Fingers and falling scraps must be kept off an engraver's control board, while its lamps stay visible.

- Datum: the board's centre and top face. The board is 102 x 47 mm.
- Four posts with M3 threads stand on 95 x 40 mm, 15 mm high.
- USB socket at the right edge: 7.7 mm wide, centred 4.5 mm to the rear. It starts 42 mm right of the datum, and its top is 16.6 mm up.
- Two driver modules together cover 42.3 x 15.2 mm, centred 17 mm left and 4.5 mm to the rear. They run hot, and their current trimmers are set from above with a small screwdriver.
- Power button: 8 mm across, 31 mm right and 11.5 mm to the front. A 10 mm flange below must keep it from falling out.
- Leads plug in from the side.
- 3,000 a year, used indoors.

Lamps that must be seen through the cover lead to clear acrylic. It carries no load, so 2 mm is enough, and laser cutting makes every opening in one pass. With the leads entering from the side its top can stay a flat plate, 104 x 49 mm, 1 mm beyond the board all round.

But a plate alone would leave the sides open, 15 mm high, and a fingertip is about 12 mm thick: it would get in at the front, left and rear. So strips of the same sheet, 8 mm high, are glued on edge under those three edges, between the posts. They are 86 mm long at the front and rear and 31 mm at the left, which leaves 1.3 mm to the posts, hexagons 5.5 mm across flats. The 7 mm left below the strips passes air but no fingertip, and clears the sockets for the leads, which are 6.1 mm high.

The USB socket rises 1.6 mm above the posts, so it would foul a closed plate. A notch 11 mm wide and 12 mm deep in the right edge lets it through, with room for the plug's shell.

The drivers need openings that let their heat out and a screwdriver in, so the currents can be set with the cover on. One window of 44 x 19 mm would do that, but at 19 mm wide it would also let in dust, small scraps and a fingertip, right above the hot drivers, and miss the first need. So each driver has three slots over it, 3 mm wide and 20 mm long, with 3 mm bars between them. They run from front to rear, and the right one of each three lies over the trimmer, 7 mm right of the driver's middle. The slots pass air and a small screwdriver, but no fingertip; dust and scraps under 3 mm can still fall through.

The button's hole is 8.8 mm: 0.4 mm of play all round, yet too small for the 10 mm flange. Four 3.4 mm holes match the posts. The notch has 1 mm corner radii and the slots have round ends, so that no sharp corner starts a crack.

The model, in FreeCAD, with the strips glued on:

```python
"""Controller cover. x and y count from the board's centre; z = 0 is the plate's underside, 15 mm above the board's top face."""

import FreeCAD as App
import Part
from FreeCAD import Vector

M3 = 3
CLEAR = {M3: 3.4}
BOARD_R = 3
BOARD_HOLES_L = 95
BOARD_HOLES_W = 40
COVER_L, COVER_W, COVER_T = 104, 49, 2
COVER_NOTCH_L, COVER_NOTCH_W = 12, 11  # over the USB socket
COVER_SLOT_L, COVER_SLOT_W = 20, 3  # over the drivers; the bars between are as wide
GUARD_H = 8  # strips glued on edge under the front, left and rear edges
GUARD_SHORT = 9  # they are so much shorter than the posts' spacing
MODULE_Y = 4.5
DRIVER_XS = (-28, -6)
TRIMMER_X = 7  # from a driver's middle
SWITCH_AT = (31, -11.5)
CAP_D = 8
CAP_PLAY = 0.8
SIDES = (-1, 1)


def square(width, height):
    return [(sx * width / 2, sy * height / 2) for sy in (1, -1) for sx in SIDES]


def block(length, width, height, x, y, z=0):
    return Part.makeBox(length, width, height, Vector(x - length / 2, y - width / 2, z))


def rounded_block(length, width, radius, x, y):
    box = block(length, width, COVER_T, x, y)
    return box.makeFillet(radius, [e for e in box.Edges if e.BoundBox.ZLength > COVER_T / 2])


def slot(x, y):
    r = COVER_SLOT_W / 2
    h = COVER_SLOT_L / 2 - r
    a, b = Vector(x + r, y - h, 0), Vector(x + r, y + h, 0)
    c, d = Vector(x - r, y + h, 0), Vector(x - r, y - h, 0)
    outline = Part.Wire([
        Part.LineSegment(a, b).toShape(),
        Part.Arc(b, Vector(x, y + h + r, 0), c).toShape(),
        Part.LineSegment(c, d).toShape(),
        Part.Arc(d, Vector(x, y - h - r, 0), a).toShape(),
    ])
    return Part.Face(outline).extrude(Vector(0, 0, COVER_T))


BOARD_HOLES = square(BOARD_HOLES_L, BOARD_HOLES_W)
DRIVER_SLOTS = [(x + TRIMMER_X - k * 2 * COVER_SLOT_W, MODULE_Y) for x in DRIVER_XS for k in range(3)]  # the first of each three is over the trimmer

cover = rounded_block(COVER_L, COVER_W, BOARD_R, 0, 0)
openings = [rounded_block(2 * COVER_NOTCH_L, COVER_NOTCH_W, COVER_T / 2, COVER_L / 2, MODULE_Y)]
openings += [slot(x, y) for x, y in DRIVER_SLOTS]
openings.append(Part.makeCylinder((CAP_D + CAP_PLAY) / 2, COVER_T, Vector(*SWITCH_AT, 0)))
openings += [Part.makeCylinder(CLEAR[M3] / 2, COVER_T, Vector(x, y, 0)) for x, y in BOARD_HOLES]
cover = cover.cut(openings)

# the strips, of the same sheet
strips = [block(BOARD_HOLES_L - GUARD_SHORT, COVER_T, GUARD_H, 0, s * (COVER_W - COVER_T) / 2, -GUARD_H) for s in SIDES]
strips.append(block(COVER_T, BOARD_HOLES_W - GUARD_SHORT, GUARD_H, (COVER_T - COVER_L) / 2, 0, -GUARD_H))
cover = cover.fuse(strips).removeSplitter()

result = cover
Part.show(result)
```
